Inside the greased side of a robot's wrist, this gear passes the tool's rotation between two parallel shafts 120 mm apart, with 36 Nm at peak and up to 3,030 rpm. Taking the face of its shaft's bearing as zero, the gear seats there on 20 mm involute splines (module 0.6, 31 teeth, 25 degree pressure angle) and is held by a circlip at 25; its mate, module 2 with 68 teeth, lies at 7 to 25, screw heads on a 78 mm circle stand up to 3, a cover lies at 31.8, and the cast wall leaves a radius of 57 mm. The yearly need is 300.

With 68 teeth on the mate and 120 mm centres, this gear has 52 teeth of module 2. It is 108 mm over the tips, which leaves 3 mm to the cast wall.

A 30 mm hub, 7 mm long, rests on the bearing and lifts the teeth 4 mm above the screw heads. The teeth then fill 7 to 25, level with the mate, and the circlip bears directly on their end face. No second hub is needed.

The splines run through the whole bore, so one broach pass cuts them, and their flanks centre the gear.

The tooth force is 36 Nm / 52 mm = 0.69 kN. On 18 mm of face that is roughly 45 MPa at the tooth root, so surface wear decides the steel: 16MnCr5, hobbed, case-hardened and ground. Each tooth is 0.04 mm thin, for 0.08 mm of backlash in the mesh.

The part in CadQuery (millimetres):

```python
"""Cheek pinion."""

import math
import cadquery as cq

BACKLASH = 0.04
SPLINE_MODULE = 0.6
SPLINE_ANGLE = 25
SPLINE_TIP = 0.25
SPLINE_BORE = 2.5
SPLINE_ROOT = SPLINE_TIP + 4.5 * SPLINE_MODULE

module, teeth, start, end = 2, 52, 7, 25
hub = 30
size = 20  # of the hub splines
edge = 0.5


def polar(radius, angle):
    return radius * math.cos(math.radians(angle)), radius * math.sin(math.radians(angle))


def involute(pitch, angle, gap, radius, side, middle=0):
    """A point on one flank of a gap about the middle angle, which is so wide on the pitch radius."""
    pressure = math.radians(angle)
    roll = [math.tan(a) - a for a in (math.acos(min(pitch * math.cos(pressure) / radius, 1)), pressure)]
    return polar(radius, middle + side * math.degrees(gap / (2 * pitch) + roll[0] - roll[1]))


def tooth_gap(module, teeth, height):
    """One gap between 20 degree involute teeth, about +x."""
    pitch = module * teeth / 2
    root, top = pitch - 1.25 * module, pitch + 1.1 * module
    gap = math.pi * module / 2 + BACKLASH
    left, right = (
        [involute(pitch, 20, gap, root + (top - root) * share, side) for share in (0, 0.1, 0.3, 0.6, 1)]
        for side in (1, -1)
    )
    return (
        cq.Workplane("XY", origin=(0, 0, start))
        .spline(left)
        .lineTo(top + module, 0)
        .lineTo(*right[-1])
        .spline(right[::-1])
        .close()
        .extrude(height)
    )


def spline_flanks(size, inner, outer):
    """Round a splined shaft, each flank as three points between two diameters."""
    steps = (size - SPLINE_TIP) / SPLINE_MODULE - 2
    teeth = round(steps)
    shift = (steps - teeth) / 2
    radii = (inner / 2, (inner + outer) / 4, outer / 2)
    gap = SPLINE_MODULE * (math.pi / 2 - 2 * shift * math.tan(math.radians(SPLINE_ANGLE)))
    return [
        [involute(SPLINE_MODULE * teeth / 2, SPLINE_ANGLE, gap, r, side, (k + 0.5) * 360 / teeth) for r in radii[::side]]
        for k in range(teeth)
        for side in (-1, 1)
    ]


def hub_splines(size, height):
    flanks = spline_flanks(size, size - SPLINE_ROOT, size)
    section = cq.Workplane("XY").moveTo(*flanks[-1][-1])
    for first, middle, last in flanks:
        section = section.lineTo(*first).threePointArc(middle, last)
    return section.close().extrude(height)


outside = module * (teeth + 2) / 2
bore = (size - SPLINE_BORE) / 2

blank = (
    cq.Workplane("XZ")
    .polyline([
        (bore + edge, 0),
        (hub / 2 - edge, 0),
        (hub / 2, edge),
        (hub / 2, start),
        (outside - edge, start),
        (outside, start + edge),
        (outside, end - edge),
        (outside - edge, end),
        (bore + edge, end),
        (bore, end - edge),
        (bore, edge),
    ])
    .close()
    .revolve(360, (0, 0, 0), (0, 1, 0))
)

gap = tooth_gap(module, teeth, end - start).val()
gaps = (
    cq.Workplane("XY")
    .polarArray(0, 180 / teeth, 360, teeth)
    .eachpoint(lambda place: gap.moved(place))
)

result = blank.cut(gaps).cut(hub_splines(size, end))
```
